This cross member closes the front of the gear bay in a warehouse vehicle's chassis and carries the rear edge of the electronics tray. Heights count from the top of the steel floor plate, x from the vehicle's centre line.

Two steel side rails, 40 mm high, run fore and aft with their inner faces at x = ±190. The member ties them together and stands on the floor plate. The tray's flat foot rests at height 40 and is held from above by two M5 screws at x = ±150, on the member's centre line. A 2 mm steel guard, 380 long, is attached to the rear face from height 27 upward.

The lift presses on each rail with up to 3.2 kN, 20 mm behind the member's centre line. The tray adds about 30 N. Nobody can reach inside once the chassis is joined. Dry hall; 200 a year.

The member has to keep two loaded rails from twisting and offer a flat seat at rail height. A closed section does both, so I saw it from 30 x 40 x 3 mm rectangular tube in S235, which welds to rails, floor and guard. Standing on edge, its 40 mm brings the top flush with the rails. The length is 380 mm, the distance between their inner faces, with square ends.

The tray's screws need threads in a wall that can't be reached from behind. I drill only the top wall, at x = ±150, for M5 rivet nuts: 7 mm holes with a 9 mm countersink. The nuts' heads then lie flush and the tray's foot sits flat. The other three walls stay whole.

The part in CadQuery (millimetres):

```python
"""Tray tube. z = 0 is at half its height, 20 above the top of the floor plate."""

import cadquery as cq

RIVET_NUT = {5: (7, 9, 12), 6: (9, 11, 15)}
RAIL_W = 30
RAIL_H = 40
TUBE_WALL = 3
TUBE_R = 4
RAIL_X = 205
CROSS_L = 2 * RAIL_X - RAIL_W
TRAY_SCREW_X = 150

CROSS_NUTS = {5: [-TRAY_SCREW_X, TRAY_SCREW_X]}
length = CROSS_L
nuts = CROSS_NUTS

bore = (
    cq.Workplane("XY")
    .box(length, RAIL_W - 2 * TUBE_WALL, RAIL_H - 2 * TUBE_WALL)
    .edges("|X")
    .fillet(TUBE_R - TUBE_WALL)
)
tube = cq.Workplane("XY").box(length, RAIL_W, RAIL_H).edges("|X").fillet(TUBE_R).cut(bore)

for size, xs in nuts.items():
    body, head, _ = RIVET_NUT[size]
    # Countersunk, through one wall of the tube from the top down.
    tube = (
        tube.faces(">Z")
        .workplane(origin=(0, 0, RAIL_H / 2))
        .pushPoints([(x, 0) for x in xs])
        .cskHole(body, head, 90, depth=2 * TUBE_WALL)
    )

result = tube
```
